The loading apron of a mining machine tips up and down on two hinge pins, and each hinge plate needs a bearing.

- Hinge plate: steel, 50 mm thick, with a 100 mm bore.
- Pin: 79.92 mm diameter, carried only in the plate alongside, which is 25 mm thick, has an 80.2 mm hole and stands 5 mm from the inside of the hinge plate. Its head faces the outside of the plate, 3 mm away from it.
- The head must rub on the bearing and not on the plate.
- Load: up to 165 kN across the pin.
- Motion: 9° in all, at 3° per second.
- Wet coal dust; greased at assembly only.
- 20 a year, replaced with a hand press.

The motion is slow and the load high, which suits a plain bush. I turn it from phosphor bronze, 50 mm long with a 10 mm wall. With 1 mm lead-ins at both ends it bears over 48 mm, so the mean pressure is 165,000 / (80 × 48) = 43 MPa. The surface slides at only 2 mm/s, but with no regreasing this is a bush to inspect.

That holds only if the pin is carried on both sides. With the plate alongside as its only hold, and a loose one, the pin relies on the bush alone to keep it straight. The load then comes in at least 5 + 2.7 + 25 = 32.7 mm from the bush's middle, which raises the pressure at that end to about 43 × (1 + 6 × 32.7 / 48) = 219 MPa, where such a bush stands some 60. So I ask the designer of the plate alongside for a second plate, 25 mm thick with the same 80.2 mm hole, outside the hinge plate and 3 mm from it. It is bolted to the one alongside, behind the hinge plate and clear of its swing, so that it comes off for a new bush, which is too wide for its hole. Of the pin's designer I ask 25 mm more length under the head. Until both are in the design, the bush is overloaded at its inner end and must not be made. Held on both sides, the pin loads the bush at close to 43 MPa. The second plate takes the head's place beside the hinge plate, so the bush's outer end rubs on that plate instead of the head.

It is 0.09 mm larger than the plate's bore, so it stays put by pressing alone. Pressing closes the hole by about 0.08 mm, so I bore it to 80.08 and get 80.00 in place, 0.08 mm over the pin.

The length equals the plate's thickness, but the bush is pressed in 2.7 mm off centre. Its outer end stands proud and leaves 0.3 mm to the second plate, so bronze takes the side thrust without a separate washer. The lead-ins start both press and pin.

The model, in CadQuery:

```python
"""Apron bush."""

import cadquery as cq

BUSH_TIGHT = 0.09
CLOSURE = 0.08  # a thin bush is bored larger by what it closes when it is pressed in
HEAVY = 50


def sleeve(bore, d, length, lead=1):
    """A ring with a lead-in at each edge."""
    return (
        cq.Workplane("XY")
        .circle(d / 2)
        .circle(bore / 2)
        .extrude(length)
        .edges("%CIRCLE")
        .chamfer(lead)
    )


result = sleeve(80 + CLOSURE, 100 + BUSH_TIGHT, HEAVY)
```
